The barrel of a 50 mm air cylinder breathes through this part until, near the end of the stroke, a floating seal runs onto it and traps the air. It stands on a ring-shaped ledge, 31.6 mm inside, in a 33.2 mm bore; heights count from that ledge. The seal fits a 14 mm shaft and its lip stops at 6.9 mm, after a cushion of 41 mm. It sits in a nut of 15.5 mm bore, whose tip stops at 4.5 mm and whose blind end stops at 51.5 mm. A spring, 27.8 mm inside and 32.8 mm outside, presses on the part at 1.5 mm with up to 168 N, and trapped air of 27 bar brings the load on the ledge to 2.1 kN. Air passes at up to 2 litres a second. 10,000 are made a year.

The seal needs a smooth, round shaft square to its foot. Turning both from 6061-T6 bar in one chucking gives that.

The spear is 50 mm tall, 1.5 mm short of the nut's blind end. Its tip narrows from 14 to 12 mm over the last 2 mm to lead the seal on, so the full diameter ends at 48 mm and the cushion is 48 − 6.9 = 41 mm long. The 9 mm bore has 64 mm², which keeps 2 litres a second at about 31 m/s, and leaves a 2.5 mm wall.

The foot is 33.15 mm across, 0.05 mm under its bore, so retaining compound can make it airtight. On the ledge it bears on about 58 mm²: 2,100 / 58 = 36 MPa. Its rim is 1.5 mm thick where the spring sits. The wall round the foot centres the spring. A tapered boss, 27 mm at its base, stands 0.4 mm clear inside the coils, stiffens the foot and ends at 3 mm, 1.5 mm clear of the nut.

The part in CadQuery (millimetres):

```python
"""Cushion spear. The barrel's way to the breather, until the seal in the piston nut runs onto it. Spring and trapped air keep its foot on the tube's ledge, at z = -0.5; z = 0 is the cylinder's rear mounting face."""

import cadquery as cq

STROKE = 150
BODY_LEN = 106 + STROKE  # L2 + stroke
CAP_LEN = 29.5
SPIGOT_LEN = 6
SPIGOT_END = CAP_LEN + SPIGOT_LEN
REAR_FLOOR = -1.5
TUBE_POCKET_FLOOR = REAR_FLOOR - 0.3
BUMPER_PROUD = 1.5
PISTON_X = SPIGOT_END + BUMPER_PROUD
PISTON_WEB = 4
SLEEVE_WEB = 4
PILOT_LEN = SLEEVE_WEB + PISTON_WEB
TAIL_LEN = 22
NUT_THREAD_END = TAIL_LEN - PILOT_LEN
NUT_SEAT_X = PISTON_X + PISTON_WEB
AIR_GAP = 0.5  # under the tube and round it, from the spear to the breather
REAR_TUBE_START = TUBE_POCKET_FLOOR + AIR_GAP
FOOT_SEAT_D = 33.2
LEDGE = REAR_TUBE_START + 0.8
FOOT_D, FOOT_TOP, FOOT_BOSS_D, FOOT_BOSS_TOP = FOOT_SEAT_D - 0.05, LEDGE + 1.5, 27, LEDGE + 3
SPEAR_D, SPEAR_BORE, SPEAR_TIP_D, SPEAR_TAPER = 14, 9, 12, 2
SPEAR_END = BODY_LEN - STROKE - NUT_SEAT_X - NUT_THREAD_END - BUMPER_PROUD
SPEAR_OUTSIDE = [(SPEAR_TIP_D / 2, SPEAR_END), (SPEAR_D / 2, SPEAR_END - SPEAR_TAPER), (SPEAR_D / 2, FOOT_BOSS_TOP), (FOOT_BOSS_D / 2 - 0.6, FOOT_BOSS_TOP),
                 (FOOT_BOSS_D / 2, FOOT_TOP), (FOOT_D / 2, FOOT_TOP)]
FOOT_EDGE = [(FOOT_D / 2 - 0.2, LEDGE), (FOOT_D / 2, LEDGE + 0.3)]

spear = (
    cq.Workplane("XZ")
    .polyline([(SPEAR_BORE / 2, SPEAR_END), *SPEAR_OUTSIDE, *reversed(FOOT_EDGE), (SPEAR_BORE / 2, LEDGE)])
    .close()
    .revolve(360, (0, 0), (0, 1))
)

result = spear
```
